A delivery robot stands at the rear on two bought swivel castors, which are taller than the space under its chassis. This part joins one castor to the chassis. Sizes run from the swivel axis and the top of the castor's plate, x across and y forward.

- Castor: plate 60 × 60 mm, four 6.2 mm holes at 48 × 48 mm, screwed from below with M5 × 10.
- Chassis: underside 16 mm below the plate's top, with M5 threads at x ±52, y −4 and y 22. It is open over the castor, 85 mm wide, from the rear edge to y 33.
- Load: 350 N upward, when the laden robot rocks back.
- Shell: it is raised from below past the fitted part, and its rim is narrowest. On the outer side, stay within 130 mm of the point 38 mm inward and 72 mm forward of the axis.
- One piece must serve both sides. 4,000 a year, dry indoor use.

The castor's plate has to sit 16 mm above the chassis's underside, so the part is a hat. Its top lies on the plate and its feet lie under the chassis, where the upward load presses them home and the screws only hold them there.

It is 4 mm S235, laser cut, bent and tapped, which needs no press tool at 4,000 a year. The walls stand 68 mm apart inside. With 4 mm bend radii that leaves exactly 60 mm of flat for the plate. The top carries the castor's M5 threads, so no nuts are needed.

Taken as a simple beam over 72 mm, the top sees 350 × 72 / 4 = 6,300 N mm. Across the holes that gives 47 MPa, against a yield of 235.

A square rear corner would lie 141 mm from the shell's centre point. Cutting 18 × 22 mm off brings it inside 130 mm. Both rear corners are cut, so the piece fits left and right.

The part in FreeCAD (millimetres):

```python
"""Castor bracket."""

import FreeCAD as App
import Part
from FreeCAD import Vector

SIDES = (-1, 1)
CLEAR = {3: 3.4, 4: 4.5, 5: 5.5, 6: 6.6}  # clearance holes by thread
CHASSIS_Z = 70
CASTOR_H = 86
CASTOR_PLATE = 60
CASTOR_HOLES = 48
SADDLE_T, SADDLE_L, SADDLE_CORNER = 4, 120, (18, 22)  # a rear castor's bracket; its feet lie under the chassis, their rear corners cut off
SADDLE_W, SADDLE_SCREWS = CASTOR_PLATE + 4 * SADDLE_T, [(s * 52, y) for s in SIDES for y in (-4, 22)]


def corners(pitch, at=(0, 0)):
    """Four points of a rectangle about a middle."""
    return [(at[0] + x * pitch[0] / 2, at[1] + y * pitch[1] / 2) for x in SIDES for y in SIDES]


def folded(points, thickness, radius, width):
    """A strip of one thickness along a middle line in XZ, bent to an inside radius, a width across the plane."""
    path = [Vector(x, 0, z) for x, z in points]
    lefts = [(b - a).cross(Vector(0, 1, 0)).normalize() for a, b in zip(path, path[1:])]
    mitres = [(a + b) * (thickness / 2 / (1 + a.dot(b))) for a, b in zip(lefts[:1] + lefts, lefts + lefts[-1:])]
    rims = {s: [p + m * s for p, m in zip(path, mitres)] for s in SIDES}
    outline = rims[-1] + rims[1][::-1]
    section = Part.Face(Part.makePolygon(outline + outline[:1]))
    strip = section.translated(Vector(0, -width / 2, 0)).extrude(Vector(0, width, 0))

    bends = {radius: [], radius + thickness: []}  # inside and outside corners
    for s in SIDES:
        for corner, a, b in zip(rims[s][1:], lefts, lefts[1:]):
            bends[radius + thickness * (a.cross(b).y * s > 0)].append(corner)
    for r, places in bends.items():
        edges = [e for e in strip.Edges if any((e.CenterOfMass - p).Length < 0.001 for p in places)]
        strip = strip.makeFillet(r, edges)
    return strip


def drill(points, d):
    """Cutters for through holes along z."""
    return [Part.makeCylinder(d / 2, 2 * CASTOR_H, Vector(x, y, -CASTOR_H)) for x, y in points]


toe, wall, high, low = SADDLE_L / 2, (SADDLE_W - SADDLE_T) / 2, SADDLE_T / 2, CHASSIS_Z - CASTOR_H - SADDLE_T / 2
bracket = folded([(-toe, low), (-wall, low), (-wall, high), (wall, high), (wall, low), (toe, low)], SADDLE_T, SADDLE_T, CASTOR_PLATE)
for s in SIDES:
    rear = -CASTOR_PLATE / 2
    triangle = Part.makePolygon([
        Vector(s * toe, rear, 0),
        Vector(s * toe, rear + SADDLE_CORNER[1], 0),
        Vector(s * (toe - SADDLE_CORNER[0]), rear, 0),
        Vector(s * toe, rear, 0),
    ])
    bracket = bracket.cut(Part.Face(triangle).extrude(Vector(0, 0, -CASTOR_H)))
for hole in drill(corners((CASTOR_HOLES,) * 2), 5) + drill(SADDLE_SCREWS, CLEAR[5]):
    bracket = bracket.cut(hole)

result = bracket
Part.show(result)
```
